A busbar shear is driven by a hydraulic cylinder that stands on a moving bottom plate. This part closes the cylinder's lower end and rests on the plate. Heights are from the plate's top.

- Barrel: steel S355, 125 mm bore, with a seat 135 mm across and 15 mm deep in its foot. The seat's lower 12 mm is bevelled for a weld, out to 147 mm across at the foot.
- Piston: comes to rest 89 mm up.
- Oil port: an 8 mm hole in the barrel's side, 83 mm up. Oil must get under the resting piston.
- Plate: two M16 screws come up through it, 22 mm either side of the axis, on a line square to the port. They stand 30 mm out.
- Pressure: up to 250 bar. With the piston stopped at the far end, this puts 306 kN between base and barrel over the bore alone.
- Return stroke: the barrel pulls the base away from the plate with up to 229 kN.
- The joint to the barrel must never leak.
- 200 a year.

The base has to fill 89 mm of barrel, seal it for good and hold on to the plate. I turn it from a sawn slug of S355, which welds well to a barrel of the same steel.

- **Weld:** a 15 mm flange meets the end of the barrel's seat and sets the depth. Its lower 12 mm is bevelled for the weld. Oil creeps past the plug to the weld's root, so 250 bar presses on the full 135 mm: 25 x π x 135² / 4 = 358,000 N. The weld carries 358,000 / (π x 135 x 12) = 70 MPa in shear.
- **Fit:** the plug is 124.95 mm across, so the bore centres it.
- **Oil:** the top 12 mm is reduced to 100 mm. That leaves a ring 12.5 mm wide, into which the port opens. A groove 16 mm wide and 4 mm deep runs across the top and leads the oil under the piston. Its 64 mm² exceeds the port's 50 mm².
- **Screws:** each takes 229 / 2 = 115 kN on the return stroke. The threads are 34 mm deep, so all 30 mm of screw engages, nearly twice its diameter.

The model, in CadQuery:

```python
"""Shear cylinder base. A plug, welded into the barrel in a groove of its foot."""

import cadquery as cq

RUNNING = 0.05
BORE = 125
PISTON_H = 45
GLAND_NOSE = 12
GLAND_SPIGOT = 20
GLAND_THREAD_L = 28
NOSE_D = 100
BASE_FLANGE = (135, 15)
GLAND_H = GLAND_NOSE + GLAND_SPIGOT + GLAND_THREAD_L
OIL_GROOVE = (16, 4)
WELD_BEVEL, WELD_GROOVE = 6, 12  # with the piston against the gland, the base's weld carries 358 kN at 70 MPa of shear
RAM_LENGTH, RAM_STROKE = 230, 36
PLATE = (-395, -345)  # underside and top, from the machine's table; the part's own z = 0 is the plate's top
SCREW_CHANNEL = (26, 15)
SCREW_D, SCREW_PITCH, SCREW_LENGTH = 16, 2, 65
SCREW_PLACES = [(0, -22), (0, 22)]


def tap_drill(d, pitch):
    return round(d - pitch, 1)


top = RAM_LENGTH - GLAND_H - RAM_STROKE - PISTON_H
r, flange = (BORE - RUNNING) / 2, BASE_FLANGE[0] / 2 - 0.15
neck = top - GLAND_NOSE

base = (
    cq.Workplane("XZ")
    .moveTo(0, 0)
    .lineTo(flange - WELD_BEVEL, 0)
    .lineTo(flange, WELD_GROOVE)
    .lineTo(flange, BASE_FLANGE[1] - 1)
    .lineTo(flange - 1, BASE_FLANGE[1])
    .lineTo(r, BASE_FLANGE[1])
    .lineTo(r, neck - 2)
    .lineTo(r - 1, neck)
    .lineTo(NOSE_D / 2 + 1, neck)
    .tangentArcPoint((NOSE_D / 2, neck + 1), relative=False)
    .lineTo(NOSE_D / 2, top - 1)
    .lineTo(NOSE_D / 2 - 1, top)
    .lineTo(0, top)
    .close()
    .revolve(360, (0, 0), (0, 1))
)

# lets the oil under the piston
groove = (
    cq.Workplane("XY", origin=(0, 0, top - OIL_GROOVE[1]))
    .rect(BORE, OIL_GROOVE[0])
    .extrude(OIL_GROOVE[1])
)
base = base.cut(groove)

# Blind threads; the tap drill goes two pitches further.
under_head = PLATE[0] + SCREW_CHANNEL[1] - PLATE[1]
depth = SCREW_LENGTH + 2 * SCREW_PITCH
screws = cq.Workplane("XY", origin=(0, 0, under_head)).pushPoints(SCREW_PLACES)
threads = screws.circle(SCREW_D / 2).extrude(depth)
drills = screws.circle(tap_drill(SCREW_D, SCREW_PITCH) / 2).extrude(depth + 2 * SCREW_PITCH, combine=False)
base = base.cut(threads).cut(drills)

result = base
```
